A small buggy's steering servo pulls a bellcrank through a link. This piece joins link and bellcrank. It must give way when a wheel is knocked, and return by itself. Heights are measured along the crank's axis from the valleys of its cam.

- It turns and slides on a 6.5 mm stem.
- The crank's face cam lies below it: two opposite crests 6 mm high, cut flat at 5.7, each falling to a valley over 90°, between radii 3.25 and 4.8 mm.
- A spring of 11 mm outside and 9.2 mm inside diameter presses it down. The spring is 12 mm long when fitted, under a clip at height 20.5.
- The link's ball is 13 mm from the axis, square to the crests. Its centre is at height 11.8 and its foot at 8.5. An ST2.2 tapping screw, 13 mm long, holds it from above.
- The link pulls with up to 31 N.
- Lift must end at 5 mm, so that the piece cannot perch on a crest.
- Five are needed a year.

The underside has to match four helical ramps, which is awkward to mill and not worth a mould for five pieces. Sintered PA12 gives the ramps directly; tumbling smooths them and a drill sizes the 6.7 mm bore.

The ball pulls at height 11.8, above the spring's seat at 8.5. A hub that ended at the seat would tip on the stem. So the hub runs on as an 8.7 mm tube inside the spring, up to 15.5, and the pull falls within its length. The same tube meets the clip after 5 mm of lift, which is the stop asked for.

The arm is 5.6 mm wide and 5 mm thick. At the hub, 31 N × 8.2 mm on that section gives about 10 MPa, low for PA12. A 1.7 mm pilot hole takes the ball's tapping screw. An 11.4 mm flange carries the full width of the spring.

The part in CadQuery (millimetres):

```python
"""Saver arm. Its hub runs on up inside the spring, so that the link pulls within the hub's length. The valleys of the crank's cam lie at z = 65."""

import math

import cadquery as cq

PILOT_22 = 1.7
RUN = 0.2
LEAD = 0.3
CRANK_D = 6.5
SAVER_Z, SAVER_D, SAVER_CAM, SAVER_LIFT = 65, 9.6, 6, 5  # the ramps rise over 90 degrees; the hub meets the clip at 75, below their crests
SAVER_SEAT = 73.5
SAVER_SPRING = (11, 0.9, 12, 20.5)
HORN_R = 13


def boss(d, x, y, z):
    """A cylinder along z, which is given as (from, to)."""
    return cq.Workplane("XY", origin=(x, y, z[0])).circle(d / 2).extrude(z[1] - z[0])


def saver_cam():
    """Two lobes with their crests on x: four helical ramps that fill the whole face."""
    tops = {turn: SAVER_Z + SAVER_CAM * (1 - turn / 90) for turn in range(0, 91, 15)}
    inner, outer, under = CRANK_D / 2 - 0.5, SAVER_D / 2 + 0.4, SAVER_Z - 1
    sections = []
    for turn, top in tops.items():
        c, s = math.cos(math.radians(turn)), math.sin(math.radians(turn))
        corners = [(inner, under), (outer, under), (outer, top), (inner, top)]
        sections.append(cq.Wire.makePolygon([cq.Vector(r * c, r * s, z) for r, z in corners], close=True))
    ramp = cq.Workplane(obj=cq.Solid.makeLoft(sections))
    return ramp.mirror("XZ", union=True).mirror("YZ", union=True)


SAVER_CLIP_Z = SAVER_SEAT + SAVER_SPRING[2]

level, hub_top = (SAVER_SEAT - 5, SAVER_SEAT), SAVER_CLIP_Z - SAVER_LIFT

horn = (
    cq.Workplane("XY", origin=(0, -HORN_R / 2, level[0]))
    .slot2D(HORN_R + 5.6, 5.6, 90)
    .extrude(level[1] - level[0])
)

result = (
    boss(SAVER_D, 0, 0, (SAVER_Z + LEAD, SAVER_SEAT))
    .union(boss(SAVER_SPRING[0] + 0.4, 0, 0, (SAVER_SEAT - 2, SAVER_SEAT)))
    .union(boss(CRANK_D + 2.2, 0, 0, (SAVER_SEAT, hub_top)))
    .union(horn)
    .cut(saver_cam())
    .cut(boss(CRANK_D + RUN, 0, 0, (SAVER_Z, hub_top)))
    .cut(boss(PILOT_22, 0, -HORN_R, level))
)
```
